- Stiffens the 2 mm sheet roof of an autonomous truck's control cabinet from inside. A navigation scanner on a pole stands on this roof, and its aim must not shake.
- Datum: truck centre x = 0; y from the drive wheel's side rearward.
- Inside the cabinet: side faces at x = ±397, open front at y = 52, rear face at y = 254.
- Pole: four M6 screws at x = ±38, y = 124 and 200; its lead passes at x = 0, y = 168. Scanner and pole weigh about 5 kg, mostly 250 to 400 up.
- Charging bracket with its collector, about 4 kg: four M6 screws at x = 185 and 225, y = 80 and 160.
- Nuts that must grip the thin roof alone, 31 across corners: x = -348, y = 140; x = 180 and 230, y = 200. Two small aerial nuts at y = 222.
- One per truck, 200 a year.

Thin sheet bends under a mast-like load, so the roof needs thickness where the pole and the bracket stand. A 4 mm S235 plate welded under it makes the pair at least nine times as stiff as the sheet alone, even if the two layers slide: (4³ + 2³) / 2³.

It spans the full 794 mm between the side faces, so the load reaches both sides of the cabinet. In depth it runs from y = 60 to 212, which stops short of the aerial nuts.

The other nuts need bare roof. A 46 mm hole clears the one at x = -348, and a notch in the rear edge, 94 wide, clears the pair. The M6 holes are 6.6, and the lead's hole is 16 for a grommet.

Everything is flat, so one laser cut finishes it.

The model, in CadQuery:

```python
"""Roof doubler."""

import cadquery as cq

CLEAR = {3: 3.4, 4: 4.5, 5: 5.5, 6: 6.6, 8: 9, 10: 11, 12: 13.5, 16: 17.5}  # clearance holes
HALF = 400
CABINET_FRONT = 52
CABINET_REAR = 256
SIDE_T = 3
GLANDS = (180, 230)
TOWER_AT = (-348, 140)
LIDAR_Y = 162
AERIALS = [(-245, 222), (-125, 222)]
POLE_SCREWS = [(x, y) for x in (-38, 38) for y in (-38, 38)]
COLLECTOR_AT = (205, 18)
GLAND_Y = 200
BRACKET_Y = 120
BRACKET_SCREWS = [(x, y) for x in (-20, 20) for y in (-40, 40)]
DOUBLER_T = 4


def block(x0, x1, y0, y1, z0, z1):
    return cq.Workplane("XY", origin=(x0, y0, z0)).box(x1 - x0, y1 - y0, z1 - z0, centered=False)


LEAD_HOLE = 16


def shifted(spots, x=0, y=0):
    return [(a + x, b + y) for a, b in spots]


gland_notch = (
    block(GLANDS[0] - 22, GLANDS[1] + 22, GLAND_Y - 22, CABINET_REAR, 0, DOUBLER_T)
    .edges("|Z")
    .fillet(8)
)

plate = (
    block(SIDE_T - HALF, HALF - SIDE_T, CABINET_FRONT + 8, AERIALS[0][1] - 10, 0, DOUBLER_T)
    .cut(gland_notch)
    .faces(">Z")
    .workplane(origin=(0, 0, DOUBLER_T))
    .pushPoints([TOWER_AT])
    .hole(46)
    .pushPoints([(0, LIDAR_Y + 6)])
    .hole(LEAD_HOLE)
    .pushPoints(shifted(POLE_SCREWS, 0, LIDAR_Y) + shifted(BRACKET_SCREWS, COLLECTOR_AT[0], BRACKET_Y))
    .hole(CLEAR[6])
)

result = plate
```
